Design the top sheet of a welded control cart, 20 a year. It closes the cabinet and carries a bin of up to 50 kg. Measure x from the centre line and y from the front edge.

The cabinet's skin below is 800 × 1,130 mm outside, with R100 corners. Under the sheet, 40 mm wide frame tubes run lengthwise at x = ±335. Cross members, also 40 mm wide, lie at y = 85, 195, 620 and 1,045. The bin stands at y = 535 to 841.

A robot arm's base plate lies on top. Its four M10 screws pass through to threads in the first two cross members at x = ±230; welding may shift those slightly. A plug of Ø40 must pass at y = 128 on the centre line. Two M6 screws come up at x = ±290, y = 140, and a control with an M12 neck sits at x = 260, y = 265. Hands touch the rim.

The frame does the carrying. Between cross members the sheet spans at most 385 mm, and one of them runs under the bin, so 3 mm of S235 is enough. The sheet follows the skin's outline, 800 × 1,130 with R100 corners, so that its rim can be welded to the skin.

It is laser-cut flat, with every hole in the same cut. The four holes for the arm's screws are Ø13. That gives an M10 screw 1.5 mm of play all round, so the sheet doesn't bind when the threads below have moved in welding. The plug's hole is Ø50, 5 mm clear all round. The M6 screws get Ø8 and the control Ø12.5.

The sheet is too large to tumble, so its outer edges are brushed to a 0.3 mm break before coating. That takes off the sharp edge where hands rest.

The part in build123d (millimetres):

```python
"""Deck."""

from typing import NamedTuple
from build123d import *

CART_W, CART_L, CART_R = 800, 1130, 100
DECK = 860
DECK_T = 3
EDGE_BREAK = 0.3
FRAME_TOP = DECK - DECK_T
FRAME_YS = (85, 1045)
BAR_YS = (FRAME_YS[0], 195)
ARM_Y = 128
ARM_BOLT_X = 230
ARM_CABLE_HOLE = 50
PLINTH_POST_X = 290
RELEASE_AT = (260, 265)
PITCH = {2: 0.4, 3: 0.5, 4: 0.7, 5: 0.8, 6: 1, 8: 1.25, 10: 1.5, 12: 1.75, 20: 2.5}
SIDES = (1, -1)


class Drilling(NamedTuple):
    """A hole that goes down the -z of its place. A blind one ends in the drill's point, `spare` deeper."""
    place: Location
    d: float
    depth: float
    kind: str = "plain"
    spare: float = 0
    sink: float = 0
    fine: float = 0  # the pitch of a fine thread

    @property
    def core(self):
        return round(self.d - (self.fine or PITCH[self.d]), 1) if self.kind == "tapped" else self.d - 0.2 * (self.kind == "reamed")


def plain(places, d, depth):
    return [Drilling(place, d, depth) for place in places]


def drill(holes):
    """Cuts the holes from the piece being built."""
    cutters = []
    for h in holes:
        mouth = [(h.sink + 0.4, 0.2), (h.d, (h.d - h.sink) / 2)] if h.sink else [(h.d, 0.2)]
        floor = h.depth + h.spare
        point = [(h.core, -h.depth), (h.core, -floor), (0, -floor - 0.3 * h.core)] if h.spare else [(0, -h.depth)]
        wire = Wire.make_polygon([(d / 2, 0, z) for d, z in [(0, 0.2), *mouth, (h.d, -h.depth), *point]])
        cutters.append(h.place * Solid.revolve(Face(wire), 360, Axis.Z))
    add(cutters, mode=Mode.SUBTRACT)


def break_edges(sheet, t, size, where=lambda at: True):
    """Breaks the cut edges of the sheet being built, on both faces. A size of 0 leaves them square, as they are cut."""
    sides = {}
    for face in sheet.faces():
        for edge in face.edges():
            sides.setdefault(edge, []).append(face)
    sharp = lambda edge: sides[edge][0].normal_at(edge @ 0.5).dot(sides[edge][-1].normal_at(edge @ 0.5)) < 0.9
    if size:
        chamfer([edge for edge in sides if edge.length > 5 * t and not edge.is_closed and sharp(edge) and where(edge @ 0.5)], size)


RELEASE = Pos(*RELEASE_AT, DECK)
ARM_BOLTS = [Pos(side * ARM_BOLT_X, y, 0) for y in BAR_YS for side in SIDES]
PLINTH_POSTS = [Pos(side * PLINTH_POST_X, sum(BAR_YS) / 2, DECK) for side in SIDES]
edge_break = EDGE_BREAK

with BuildPart() as deck:
    with BuildSketch(Plane.XY.offset(FRAME_TOP)):
        with Locations((0, CART_L / 2)):
            RectangleRounded(CART_W, CART_L, CART_R)
        with Locations((0, ARM_Y)):
            Circle(ARM_CABLE_HOLE / 2, mode=Mode.SUBTRACT)
        with Locations(*ARM_BOLTS):
            Circle(6.5, mode=Mode.SUBTRACT)
    extrude(amount=DECK_T)
    drill(plain(PLINTH_POSTS, 8, DECK_T) + plain([RELEASE], 12.5, DECK_T))
    break_edges(deck, DECK_T, edge_break)

result = deck.part
```
